Please design the dark side window for the left door of a toy truck's cab. It is only for looks; nobody sees in.

The door is orange ABS with a recess 1.35 mm deep, whose floor follows the door's skin and leans inward 2.8 mm over 22.5 mm of height. Seen from the side, with the recess's lower rear corner as datum (forward, up), its corners are at (0, 0), (0, 16.1), (45.3, 16.1), (47.8, −6.2), (38, −6.2) and (35.5, −0.8), rounded by 2 to 3 mm except along the front edge, where the recess runs out through the edge of the door. Round its other sides the door's skin is stepped down 0.25 mm, over a border 0.9 mm wide. The recess floor is 1.05 mm thick, with 6 mm free behind it.

The door's shut line, 0.7 mm wide, crosses the recess about 7.5 mm from the rear edge and should run on over the glass. The door can be pierced wherever you need it, except round (25.5, 15.4), where a post of the cab's frame, 3 mm across, bears on its back. Children will pick at the edges. 100,000 a year.

Since nobody looks through it, the glass can be opaque black ABS, which solvent cement joins to the ABS door. It is injection moulded.

The pane is 1.05 mm thick and lies on the recess floor, so its face stays 0.3 mm below the door's skin. That is only 0.05 mm below the border round the recess, but pressed home the pane offers fingernails no raised edge there. At the front it ends flush with the edge of the door, where only the cement keeps a nail from getting behind it, so the cement must run right up to that edge. Except at the open front edge, it is 0.1 mm smaller than the recess. It takes the same lean as the door, and a groove 0.15 mm deep carries the shut line across.

Two pegs, 2.4 mm across and 20 mm apart, place it and give the cement something to hold. They reach through the door, and the front one, which is nearer the middle of the pane, has the gate on its tip, so no gate mark shows on the glossy side. The tool draws sideways, in line with the pegs.

A solid peg is 2.3 times as thick as the pane, and without a gate to pack it the glossy face would show a sink mark over it. So the rear peg is cored from its tip, 1.2 mm across and 2.6 mm deep, down to the back of the pane, which leaves it a wall of 0.6 mm. The front peg can stay solid if its own gate is wide enough to pack it, at least 1.2 mm across, or half the peg; the first mouldings must show whether the gloss over it stays clean.

The model, in build123d:

```python
"""Left window.

X points forward, Y left (out of the door) and Z up, from the truck's origin. The brief's datum, the recess's lower rear corner, lies at X = 164.5, Z = 82.8.
"""

import math
from build123d import *

DRAFT = 1.0
SEAM = 0.3
PEG_D = 2.4
CAB_ROWS = [(19.0, 235.0, 47.5), (45.0, 233.6, 47.4), (76.5, 230.6, 47.0), (99.0, 226.8, 44.2)]  # height, front, half width
ROOF_ROWS = [(99.0, 226.8, 44.2), (102.0, 225.8, 43.9), (105.0, 222.8, 43.2), (108.0, 217.6, 41.3), (110.3, 211.8, 38.0), (111.7, 207.5, 34.0)]
NOSE_Z = 45.0
BELT_Z = 76.5
VISOR_Z = 99.0
DOOR_TOP_Z = 104.7
ARCH_Z = 59.2
DOOR_X0 = 153.6
DOOR_X1 = 212.6
GLASS_T = 1.05
GLASS_SINK = 0.3
WINDOW_PEGS = [(176.0, 91.0), (196.0, 91.0)]


def spot(axis, u, v, w):
    """The point (u, v) of a sketch that lies across the axis at w."""
    return Vector({"x": (w, u, v), "y": (u, w, v), "z": (u, v, w)}[axis])


def outline(axis, corners, w, inset=0, least=0.5):
    """A closed sketch through corners (u, v) or (u, v, radius), moved in by inset."""
    points = [Vector(c[0], c[1]) for c in corners]
    turn = math.copysign(1, sum(a.cross(b).Z for a, b in zip(points, points[1:] + points[:1])))
    arcs = []
    for k, corner in enumerate(corners):
        a, b = (points[k] - points[k - 1]).normalized(), (points[(k + 1) % len(points)] - points[k]).normalized()
        bend = math.atan2(a.cross(b).Z, a.dot(b))
        tip = points[k] + Vector(-a.Y - b.Y, a.X + b.X) * (turn * inset / (1 + a.dot(b)))
        r = max(corner[2] - inset * math.copysign(1, bend * turn), least) if corner[2:] and corner[2] else 0
        reach = r * math.tan(abs(bend) / 2)
        middle = tip + (b - a).normalized() * (r / math.cos(bend / 2) - r) if r else tip
        arcs.append([spot(axis, p.X, p.Y, w) for p in (tip - a * reach, middle, tip + b * reach)])
    edges = []
    for arc, following in zip(arcs, arcs[1:] + arcs[:1]):
        if arc[0] != arc[2]:
            edges.append(Edge.make_three_point_arc(*arc))
        if arc[2] != following[0]:
            edges.append(Edge.make_line(arc[2], following[0]))
    return Wire(edges)


def prism(axis, corners, a, b, draft=DRAFT, inset=0, edge=0):
    """The sketch extruded from a, where it has its size, to b, narrowing by the draft; edge rounds the rim at b."""
    way = spot(axis, 0, 0, b - a).normalized()
    solid = Solid.extrude(Face(outline(axis, corners, a, inset, 0.3 + abs(b - a) * math.tan(math.radians(draft)))), way * abs(b - a))
    if draft:
        sides = [f for f in solid.faces() if abs(f.normal_at().dot(way)) < 0.5]
        solid = solid.draft(sides, Plane(spot(axis, 0, 0, a), z_dir=way), draft)
    if edge:
        solid = solid.fillet(edge, solid.faces().sort_by(Axis((0, 0, 0), way))[-1].edges())
    return solid


def turned(axis, at, profile):
    """A profile of (radius, place on the axis[, corner radius]) revolved about the axis through at."""
    face = Face(outline("y", profile, 0))
    return Plane(spot(axis, *at, 0), z_dir=spot(axis, 0, 0, 1)).location * Solid.revolve(face, 360, Axis.Z)


def stud(axis, at, a, b, d=PEG_D):
    """A peg from its root at a to its chamfered tip at b."""
    way = math.copysign(1, b - a)
    return turned(axis, at, [(0, a), (d / 2, a), (d / 2, b - way * 0.3), (d / 2 - 0.3, b), (0, b)])


def join(*solids):
    add(list(solids))


def cut(*solids):
    add(list(solids), mode=Mode.SUBTRACT)


def keep(solid):
    add(solid, mode=Mode.INTERSECT)


def cab_row(z):
    """Front and half width of the cab at a height."""
    low, high = next(((a, b) for a, b in zip(CAB_ROWS, CAB_ROWS[1:]) if z <= b[0]), CAB_ROWS[-2:])
    return (z, *(p + (q - p) * (z - low[0]) / (high[0] - low[0]) for p, q in zip(low[1:], high[1:])))


def door_outline(gap=0):
    return [(DOOR_X0 + gap, ARCH_Z + gap / 2), (DOOR_X0 + 1.1 + gap, DOOR_TOP_Z - gap), (209.6 - gap, DOOR_TOP_Z - 0.8 - gap, 3), (DOOR_X1 - gap, BELT_Z), (DOOR_X1 + 0.3 - gap, NOSE_Z + gap / 2),
            (196.5, NOSE_Z + 1 + gap / 2, 3), (183, ARCH_Z + gap / 2, 24)]


def door_skin(outer, inner):
    """The layer of the cab's flank between two depths."""
    rows = [(y, z) for z, _, y in [cab_row(40), CAB_ROWS[2], *ROOF_ROWS[:3:2]]]
    return prism("x", [(y - outer, z) for y, z in rows] + [(y - inner, z) for y, z in rows[::-1]], 150, 216, 0)


def window_outline():
    return [(164.5, 82.8, 2.5), (164.5, VISOR_Z - 0.1, 2.2), (215, VISOR_Z - 0.1), (215, BELT_Z + 0.1), (202.5, BELT_Z + 0.1, 2), (200, 82, 3)]


def shut_line():
    return prism("y", [(171.3, 55), (172, 55), (172.9, 106), (172.2, 106)], 38, 50, 0)


with BuildPart() as window:
    add(door_skin(GLASS_SINK, GLASS_SINK + GLASS_T) & prism("y", window_outline(), 38, 50, 0, 0.1))
    keep(prism("y", door_outline(SEAM), 38, 50, 0))
    cut(door_skin(0, GLASS_SINK + 0.15) & shut_line())
    join(*[stud("y", at, 44.4, 41.2) for at in WINDOW_PEGS])
    # The rear peg is cored down to the back of the pane, against a sink mark; the front one has the gate on its tip
    cut(turned("y", WINDOW_PEGS[0], [(0, 43.8), (0.6, 43.8), (0.63, 41.2), (0, 41.2)]))

result = window.part
```
